Two of these hold a squeegee behind a washing robot. Heights are from the glass, distances from the tub's upright rear wall. The wall is 2.5 mm thick, flat above 81, and lets M5 screws through from inside at heights 100 and 113.

The squeegee's rail is a channel open toward the wall. Its lips begin 22 behind the wall, its web's inner face is at 34, and it is 26 high inside, centred on 54. A knob with an M6 stud comes through the web at that height and reaches 12 mm past it. The rail must shift 3 mm up or down to set the blade, and come off by hand. If the blade catches, each bracket takes 200 N at glass level. 400 a year, for wet outdoor use.

All the forces lie in one upright plane, so a flat profile does the work without folds or welds. I laser-cut it from 12 mm 5052 plate, thick enough to take threads in its edges, and powder coat it.

The upright edge lies on the wall from 81 to 120 and has two blind M5 threads, 9 mm deep. From there the bracket runs down and back to a tongue that enters the channel and meets its web. The tongue is 14 high in the 26 opening, which leaves 6 mm above and below for the 3 mm of setting. The upright part stops 0.5 mm short of the rail's lips.

An M6 thread, 15 deep, enters the tongue's end for the knob. With 200 N at the glass, 54 mm below, the tongue bends with about 28 MPa round that hole.

The part in build123d (millimetres):

```python
"""Squeegee bracket. Its x points forward, with the outer face of the tub's rear wall at x = -313; its y is the height above the glass. Its tongue lies in the rail, with room to set the blade's height."""

from build123d import *

PITCH = {3: 0.5, 4: 0.7, 5: 0.8, 6: 1, 8: 1.25, 12: 1.5, 16: 1.5, 32: 1.5}  # ISO 261; from M12 on they have the fine pitch
TUB_REAR = -313
STERN_Z = 76
WIPER_T = 12
WIPER_Z = 54
WIPER_FRONT = -335
WIPER_WEB = -350
CHANNEL_T = 3
WIPER_MOUNT_Z = (100, 113)


def at(origin, z, x):
    """A place from its origin and the ways that its z and x point."""
    return Location(Plane(origin, x_dir=x, z_dir=z))


def outline(corners):
    """A closed sketch through corners (x, y) or (x, y, radius)."""
    with BuildSketch() as sketch:
        Polygon(*[c[:2] for c in corners], align=None)
        for corner in corners:
            if len(corner) > 2:
                fillet(sketch.vertices().sort_by_distance((*corner[:2], 0))[0], corner[2])
    return sketch.sketch


def turned(profile):
    """A body of revolution about z from its half section of (diameter, z)."""
    with BuildPart() as part:
        with BuildSketch(Plane.XZ):
            Polygon(*[(d / 2, z) for d, z in profile], align=None)
        revolve(axis=Axis.Z)
    return part.part


def drilled_depth(thread, depth):
    return depth + 3 * PITCH[thread]


def blind_thread(thread, depth):
    """The room of a blind tapped hole, from z = 0 down."""
    core, bottom = thread - PITCH[thread], -drilled_depth(thread, depth)
    return turned([(0, 0), (thread, 0), (thread, -depth), (core, -depth), (core, bottom), (0, bottom)])


TONGUE_Y = WIPER_WEB + CHANNEL_T
MOUNT_THREAD, KNOB_THREAD = 9, 15

top, tongue = WIPER_MOUNT_Z[1] + 7, 7
with BuildPart() as bracket:
    extrude(outline([(TUB_REAR, top), (WIPER_FRONT + 6, top), (WIPER_FRONT + 0.5, top - 14), (WIPER_FRONT + 0.5, WIPER_Z + tongue, 1), (TONGUE_Y, WIPER_Z + tongue), (TONGUE_Y, WIPER_Z - tongue),
                     (TUB_REAR - 10, WIPER_Z - tongue, 5), (TUB_REAR, STERN_Z)]), amount=WIPER_T, dir=(0, 0, 1))
    with Locations(*[at((TUB_REAR, z, WIPER_T / 2), (1, 0, 0), (0, 1, 0)) for z in WIPER_MOUNT_Z]):
        add(blind_thread(5, MOUNT_THREAD), mode=Mode.SUBTRACT)
    with Locations(at((TONGUE_Y, WIPER_Z, WIPER_T / 2), (-1, 0, 0), (0, 1, 0))):
        add(blind_thread(6, KNOB_THREAD), mode=Mode.SUBTRACT)

result = bracket.part
```
